Current for a prosthetic finger's motor, up to 0.9 A, must cross the knuckle through a sliding contact, and this part is the fixed side that presses on a turning ring. From the pivot, with x toward the fingertip, y sideways and z to the back of the hand, the ring's flat face stands at y = 7.2 and is 7 mm across with a 4.3 mm hole; a moulded holder 2.4 mm high, centred on z = 2.6, grips the part from x = −11.6 to −8, and a 0.5 mm wire is soldered to it on the holder's rear face between y = 4.8 and 7. The ring slides in from the fingertip side when a finger is fitted and turns through 90° in use, sweat may reach it, and the yearly need is 1,600.

This is a small leaf spring that also conducts, so it is phosphor bronze, gilded against sweat. The strip is 0.2 mm thick and 1.5 mm wide, laser-cut flat and then bent, which needs no press tool.

A 2.1 mm tail lies on the holder's rear face for the solder joint. A right-angle bend turns the strip forward along the side. Near its end it dips inward to a rounded contact, which stands at y = 6.89 when free. The ring pushes it out by 0.31 mm.

Over the 5.9 mm from holder to contact that gives 3 × 110,000 × 0.001 × 0.31 / 5.9³ = 0.5 N, and about 290 MPa at the root. The strip must therefore be hard-rolled, which yields at about 500 MPa; soft strip would take a set. The last 1.5 mm flares outward, so that an arriving ring lifts the leaf instead of catching its end. About 1 mm of the strip's width lies on the ring; the rest passes its rim.

CAD program (build123d, mm):

```python
"""Contact wiper. The origin is the tail's free end, in the middle of its width on the face toward the fingertip: x = -11.4, y = 4.8, z = 2.6 from the pivot.
X here runs along the pivot's y, Y against its z, and Z against its x."""

from build123d import *

WIPER_T = 0.2
WIPER_W = 1.5
WIPER_PATH = [(2.1, -90, 0.4), (7.8, -25, 0.5), (0.7, 55, 0.5), (1.5, 0, 0)]  # straight, bend, inside radius: solder tail, leaf, contact, lead-in


def spot(place, *point):
    """A point of a piece, in the frame that the piece is placed in."""
    return tuple((place * Pos(*point)).position)


def strip(path, thick):
    """The edge view of a bent strip that starts along +x, and the frame at the start of each straight."""
    at, frames, sides = Location(), [], ([], [])
    for straight, angle, radius in path:
        frames.append(at)
        end = at * Pos(straight, 0)
        centre = radius + thick if angle > 0 else -radius
        swung = [end * Pos(0, centre) * Rot(0, 0, angle * f) * Pos(0, -centre) for f in (0, 0.5, 1)]
        for edges, y in zip(sides, (0, thick)):
            edges.append(Edge.make_line(spot(at, 0, y), spot(end, 0, y)))
            if angle:
                edges.append(Edge.make_three_point_arc(*(spot(p, 0, y) for p in swung)))
        at = swung[-1]
    ends = [Edge.make_line(spot(p, 0, 0), spot(p, 0, thick)) for p in (frames[0], at)]
    return Face(Wire(sides[0] + sides[1] + ends)), frames


with BuildPart() as wiper:
    extrude(Plane.XZ * strip(WIPER_PATH, WIPER_T)[0], WIPER_W / 2, both=True)

result = wiper.part
```
